- The link between a welding robot's roll joint (J4) and wrist joint (J5). Datum: J4 axis = X, Y to the left, Z up.
- J4 reducer: face at X 149, spigot 118 x 12, twelve M5 on a 132 circle.
- J5 axis: along Y at X 640, Z 0. The reducer's fixed ring, 70 in diameter with twelve M3 on a 62 circle, faces right and ends at Y -71. The wrist swings ±130° and fills the space left of Y -65.
- J5 motor: 60 square, 119 long, driving the J5 reducer's right end by a 9 mm belt at 395 mm centres. Its plate, 120 x 82.5 x 5 on four M5 screws, slides 2 mm each way to tension the belt, and shuts the belt's room off from the motor's.
- A torch cable with sleeve, 24 thick, leaves J4 on the axis, rises and arches to the wrist's back.
- The leads of the J5 and J6 motors, two of 6 mm for each, come through J4 beside it. Those of J6 run on through the belt's room and the J5 reducer.
- Wrist, torch and payload: 15 kg.
- Spatter and dust must not reach the belt.
- 300 a year.

The cable needs the middle and the upper left free, so one beam on the right carries the wrist. Its inner face is at Y -67, 2 mm from the wrist.

The belt wants a long closed room and the motor a short wide one. I cast both into the link. A356 keeps the weight off the joints behind, and a sand pattern pays at 300 a year. The beam is a trough 40 wide, with a floor of 11 and rims of about 10, open to the right so that the core draws and the belt goes in. The rims take twelve M4 screws for a cover. Four M6 holes through the floor hold the casting for machining; they must be plugged afterwards, or dust gets in to the belt.

The motor lies across the root, 52 below the axis, and the root's top stops at Z 6 so the cable can rise over it. A short stub on the left opens to the motor's tail.

Both reducer seats are machined from 3 to 4 mm of stock. J5's is sunk 4 mm into the beam to centre the ring, with 8 mm of metal under its screws.

The model, in CadQuery:

```python
"""Forearm."""

import math
import cadquery as cq

FOREARM_L = 640
STOCK = 3  # on each machined face of a casting
DRAFT = 1.5
LEAD = 0.5  # chamfer at the mouth of a seat
PITCH = {3: 0.5, 4: 0.7, 5: 0.8, 6: 1, 8: 1.25, 10: 1.5, 12: 1.75, 16: 2}
CLEAR = {3: 3.4, 4: 4.5, 5: 5.5, 6: 6.6, 8: 9, 10: 11, 12: 13.5, 16: 18}
WAVE_32 = {"circle": 132, "count": 12, "screw": 5, "spigot": 118, "spigot_h": 12}
WAVE_20 = {"ring": 70, "ring_circle": 62, "ring_count": 12, "ring_screw": 3}


def on(axis, level):
    """The workplane across an axis, with the other two axes as its own."""
    plane = {"X": "YZ", "Y": "XZ", "Z": "XY"}[axis]
    return cq.Workplane(plane, origin=tuple(level if a == axis else 0 for a in "XYZ"))


def rise(axis, start, end):
    """The extrusion from start to end; the XZ plane looks toward -Y."""
    return start - end if axis == "Y" else end - start


def polar(r, angle, at=(0, 0)):
    return at[0] + r * math.cos(math.radians(angle)), at[1] + r * math.sin(math.radians(angle))


def ring(d, count, at=(0, 0)):
    """Points on a bolt circle."""
    return [polar(d / 2, 180 / count + 360 * k / count, at) for k in range(count)]


def grid(us, vs):
    return [(u, v) for u in us for v in vs]


def disc(d, at=(0, 0)):
    return [(*at, d / 2)]


def oblong(u0, u1, v0, v1, r):
    return [(u0 + r, v0 + r, r), (u1 - r, v0 + r, r), (u1 - r, v1 - r, r), (u0 + r, v1 - r, r)]


def slot(a, b, width):
    return [(*a, width / 2), (*b, width / 2)]


def grown(outline, by):
    return [(u, v, r + by) for u, v, r in outline]


def arcs(outline):
    """Each circle with the angles at which the outline meets and leaves it."""
    out = [math.degrees(math.atan2(b[1] - a[1], b[0] - a[0]) - math.acos((a[2] - b[2]) / math.dist(a[:2], b[:2]))) for a, b in zip(outline, outline[1:] + outline)]
    return [(c, a, a + ((b - a) % 360 if c[2] >= 0 else -((a - b) % 360))) for c, a, b in zip(outline, out[-1:] + out, out)]


def sketch(outline, axis="Z", level=0):
    if len(outline) == 1:
        u, v, r = outline[0]
        return on(axis, level).moveTo(u, v).circle(r)
    bends = [[polar(c[2], t, c) for t in (a, (a + b) / 2, b)] for c, a, b in arcs(outline)]
    rim = on(axis, level).moveTo(*bends[0][0])
    for (_, middle, end), (after, _, _) in zip(bends, bends[1:] + bends[:1]):
        rim = rim.threePointArc(middle, end)
        if math.dist(end, after) > 1e-6:
            rim = rim.lineTo(*after)
    return rim.close()


def pad(outline, axis, start, end):
    """Extrudes an outline along the axis from start to end."""
    return sketch(outline, axis, start).extrude(rise(axis, start, end))


def roof(side, level):
    """Drafts a flat face by one degree both ways from the parting, which runs through 0 along Z."""
    out = 1 if side[0] == "+" else -1
    eaves, top = level - out * 200 * math.tan(math.radians(1)), level + out * 12
    return (
        cq.Workplane("XZ" if side[1] == "X" else "YZ")
        .polyline([(level, 0), (eaves, 200), (top, 200), (top, -200), (eaves, -200)])
        .close()
        .extrude(800, both=True)
    )


def spaced(outline, count):
    """Points at even steps along an outline."""
    rim = cq.Face.makeFromWires(sketch(outline).val()).outerWire()
    points = [rim.positionAt((k + 0.5) / count) for k in range(count)]
    return [(round(p.x, 1), round(p.y, 1)) for p in points]


def drafted(outline, parting, end, edge, draft=DRAFT):
    """A cast block: widest at the parting, drafted toward its end, where its edges are rounded."""
    narrow = grown(outline, -abs(end - parting) * math.tan(math.radians(draft)))
    block = cq.Solid.makeLoft([sketch(outline, "Y", parting).val(), sketch(narrow, "Y", end).val()], True)
    return cq.Workplane(obj=block).faces(">Y" if end > parting else "<Y").edges().fillet(edge)


def bores(points, d, axis, start, end):
    return on(axis, start).pushPoints(points).circle(d / 2).extrude(rise(axis, start, end))


def tapped(side, level, points, size, depth, through=False):
    out = 1 if side[0] == "+" else -1
    floor = level - out * depth
    holes = bores(points, size, side[1], floor, level + out)
    if not through:
        holes = holes.union(bores(points, size - PITCH[size], side[1], floor - out * 3 * PITCH[size], floor))
    return holes


NOTCH_W, NOTCH_DEPTH = 5, 6


def zero_notch(r, angle, at=(0, 0)):
    """One of two notches across a joint: a gauge key drops into both when the axis stands at zero."""
    return slot(polar(r + NOTCH_W / 2, angle, at), polar(r + 14, angle, at), NOTCH_W)


J4_SEAT = 149  # the forearm's root
J4_ZERO_R = 77
WRIST_AT = (FOREARM_L, 0)
BEAM = [(195, -57, 40), (425, -22, 76), (*WRIST_AT, 54), (440, 642, -600), (200, 28, 45), (200, 0, 47)]
BEAM_Y, BELT_FLOOR, RIM = (-107, -67), -75, 11
STUB = [(193, -57, 38), (258, -53, 42), (256, 0, 60), (198, 30, 43), (198, 0, 45)]
STUB_Y = (58, 88)
ROOT_X, ROOT_Z = (164, 303), (-93, 6)
COLLAR_D, COLLAR_END = 164, 175
BELT_PITCH = 5
J5_TEETH = (24, 30)
J5_BELT = 925


def belt_centres(length, teeth):
    """The distance at which a belt lies tight between two pulleys."""
    free, gap = length - BELT_PITCH * sum(teeth) / 2, BELT_PITCH * (teeth[1] - teeth[0]) / math.pi
    return (free + math.sqrt(free ** 2 - 2 * gap ** 2)) / 4


J5_MOTOR_Z = -52
J5_MOTOR_AT = (FOREARM_L - math.sqrt(belt_centres(J5_BELT, J5_TEETH) ** 2 - J5_MOTOR_Z ** 2), J5_MOTOR_Z)
J5_PLATE_SCREWS = [(J5_MOTOR_AT[0] + u, J5_MOTOR_Z + v) for u, v in grid((-54, 46), (-18, 18))]
J5_RING_Y, J5_WALL, J5_BORE, J5_ZERO_R = BEAM_Y[1] - 4, 8, 55, 48
J5_SCREW_Y = J5_RING_Y - J5_WALL
BEAM_SCREWS, STUB_SCREWS = spaced(grown(BEAM, -RIM / 2), 12), spaced(grown(STUB, -RIM / 2), 5)
LEAD_Z, CLIP_REACH = J5_MOTOR_Z + 37.5, 12  # the J6 motor's leads run on the trough's floor
LEAD_CLIPS = grid((400, 520), (LEAD_Z - CLIP_REACH,))
FOREARM_MOUNTS = [(345, -50), (345, 15), (460, -50), (560, 0)]


def forearm_form():
    beam = (
        drafted(BEAM, BEAM_Y[0] - STOCK - 1, BEAM_Y[1] + 0.5, 12, draft=1)
        .cut(roof("+Y", BEAM_Y[1]))
        .cut(roof("-Y", BEAM_Y[0] - STOCK - 1))
    )
    stub = (
        drafted(STUB, STUB_Y[1] + STOCK + 1, STUB_Y[0] - 0.5, 10, draft=1)
        .cut(roof("-Y", STUB_Y[0]))
        .cut(roof("+Y", STUB_Y[1] + STOCK + 1))
    )
    collar = (
        pad(disc(COLLAR_D), "X", J4_SEAT - STOCK - 1, COLLAR_END)
        .faces(">X").edges().fillet(8)
        .cut(roof("-X", J4_SEAT - STOCK - 1))
        .cut(roof("+X", COLLAR_END))
    )
    root = (
        on("Y", BEAM_Y[1] - 14)
        .polyline([(ROOT_X[0], 0), (ROOT_X[0] + 3, ROOT_Z[0]), (ROOT_X[1] - 4, ROOT_Z[0]), (ROOT_X[1], 0), (ROOT_X[1] - 4, ROOT_Z[1]), (ROOT_X[0] + 1, ROOT_Z[1])])
        .close()
        .extrude(rise("Y", BEAM_Y[1] - 14, STUB_Y[0] + 12))
        .edges("|Y").edges("<Z").edges("<X").fillet(20)
        .edges("|Y").edges("<Z").edges(">X").fillet(16)
    )
    return beam.union(stub).union(collar).union(root)


def forearm_room():
    """The belt's trough, the J5 motor's room and the way of the cables from J4."""
    x, z = J5_MOTOR_AT
    spigot_r, spigot_end = WAVE_32["spigot"] / 2 - STOCK, J4_SEAT + WAVE_32["spigot_h"] - 1
    cable_way = (
        cq.Workplane("XY")
        .moveTo(J4_SEAT - 12, 0)
        .lineTo(J4_SEAT - 12, spigot_r)
        .lineTo(spigot_end, spigot_r)
        .lineTo(spigot_end, 31)
        .lineTo(215 - 20, 31)
        .tangentArcPoint((215, 31 - 20), relative=False)
        .lineTo(215, 0)
        .close()
        .revolve(360, (0, 0, 0), (1, 0, 0))
    )
    return (
        drafted(grown(BEAM, -RIM + 1), BEAM_Y[0] - 14, BELT_FLOOR - STOCK, 3)
        .cut(pad(disc(78, WRIST_AT), "Y", J5_SCREW_Y - STOCK, BELT_FLOOR))
        .union(pad(disc(J5_BORE - 2 * STOCK, WRIST_AT), "Y", BEAM_Y[0], BEAM_Y[1] + 14))
        .union(drafted(grown(STUB, -RIM + 1), STUB_Y[1] + 14, STUB_Y[0] + 9, 3))
        .union(pad(oblong(COLLAR_END - 1, ROOT_X[1] - 10, ROOT_Z[0] + 7, -2, 12), "Y", BEAM_Y[1] + 3, STUB_Y[0] - 2))
        .union(pad(oblong(x - 46, x + 36, z - 31.5, z + 48, 6), "Y", BEAM_Y[0], BEAM_Y[1] + 4))
        .union(pad(disc(56, (x - 8, z + 6)), "Y", STUB_Y[0] - 4, STUB_Y[1]))
        .union(cable_way)
    )


forearm = forearm_form().cut(forearm_room())

# beam's joint face, motor plate seat, J5 screw seat
forearm = (
    forearm
    .cut(pad(oblong(60, 790, -190, 170, 40), "Y", BEAM_Y[0], BEAM_Y[0] - 2 * STOCK - 1))
    .cut(pad(oblong(J5_MOTOR_AT[0] - 68, J5_MOTOR_AT[0] + 60, J5_MOTOR_Z - 33.5, J5_MOTOR_Z + 52, 10), "Y", BELT_FLOOR, BELT_FLOOR - 2 * STOCK))
    .cut(pad(disc(80, WRIST_AT), "Y", J5_SCREW_Y, J5_SCREW_Y - 2 * STOCK))
)

# motor plate, belt cover, lead clips
forearm = (
    forearm
    .cut(tapped("-Y", BELT_FLOOR, J5_PLATE_SCREWS[:2], 5, 11, True))
    .cut(tapped("-Y", BELT_FLOOR, J5_PLATE_SCREWS[2:], 5, 11))
    .cut(tapped("-Y", BEAM_Y[0], BEAM_SCREWS, 4, 10))
    .cut(tapped("-Y", BELT_FLOOR - STOCK, LEAD_CLIPS, 4, 6))
)

# stub's joint face, motor cover
forearm = (
    forearm
    .cut(pad(oblong(60, 430, -190, 170, 40), "Y", STUB_Y[1], STUB_Y[1] + 2 * STOCK + 1))
    .cut(tapped("+Y", STUB_Y[1], STUB_SCREWS, 4, 10))
)

# J5 seat, bore, zero notch and ring
j5_seat = (
    cq.Workplane("XY", origin=(FOREARM_L, 0, 0))
    .polyline([
        (0, J5_RING_Y),
        (WAVE_20["ring"] / 2, J5_RING_Y),
        (WAVE_20["ring"] / 2, BEAM_Y[1] - LEAD),
        (WAVE_20["ring"] / 2 + 2 * LEAD, BEAM_Y[1] + LEAD),
        (0, BEAM_Y[1] + LEAD),
    ])
    .close()
    .revolve(360, (0, 0, 0), (0, 1, 0))
)
forearm = (
    forearm
    .cut(j5_seat)
    .cut(pad(disc(J5_BORE, WRIST_AT), "Y", J5_SCREW_Y - STOCK - 1, J5_RING_Y + STOCK))
    .cut(pad(zero_notch(J5_ZERO_R, 90, WRIST_AT), "Y", BEAM_Y[1] - 2 * NOTCH_DEPTH, BEAM_Y[1] + STOCK))
    .cut(bores(ring(WAVE_20["ring_circle"], WAVE_20["ring_count"], WRIST_AT), CLEAR[WAVE_20["ring_screw"]], "Y", J5_RING_Y - 12, J5_RING_Y + 1))
)

# J4 face, zero notch, pilot and case
pilot_end = J4_SEAT + WAVE_32["spigot_h"] + 2
j4_pilot = (
    cq.Workplane("XY")
    .polyline([
        (pilot_end, 0),
        (pilot_end, WAVE_32["spigot"] / 2),
        (J4_SEAT + LEAD, WAVE_32["spigot"] / 2),
        (J4_SEAT - LEAD, WAVE_32["spigot"] / 2 + 2 * LEAD),
        (J4_SEAT - LEAD, 0),
    ])
    .close()
    .revolve(360, (0, 0, 0), (1, 0, 0))
)
forearm = (
    forearm
    .cut(pad(disc(COLLAR_D + 10), "X", J4_SEAT, J4_SEAT - 2 * STOCK - 1))
    .cut(pad(zero_notch(J4_ZERO_R, 90), "X", J4_SEAT + NOTCH_DEPTH, J4_SEAT - STOCK))
    .cut(j4_pilot)
    .cut(tapped("-X", J4_SEAT, ring(WAVE_32["circle"], WAVE_32["count"]), WAVE_32["screw"], 15))
)

# mounting holes, drain
forearm = (
    forearm
    .cut(tapped("+Y", BEAM_Y[1], FOREARM_MOUNTS, 6, BEAM_Y[1] - BELT_FLOOR + STOCK, True))
    .cut(bores([(230, 0)], 6, "Z", ROOT_Z[0] + 8, ROOT_Z[0] - 1))
)

result = forearm
```
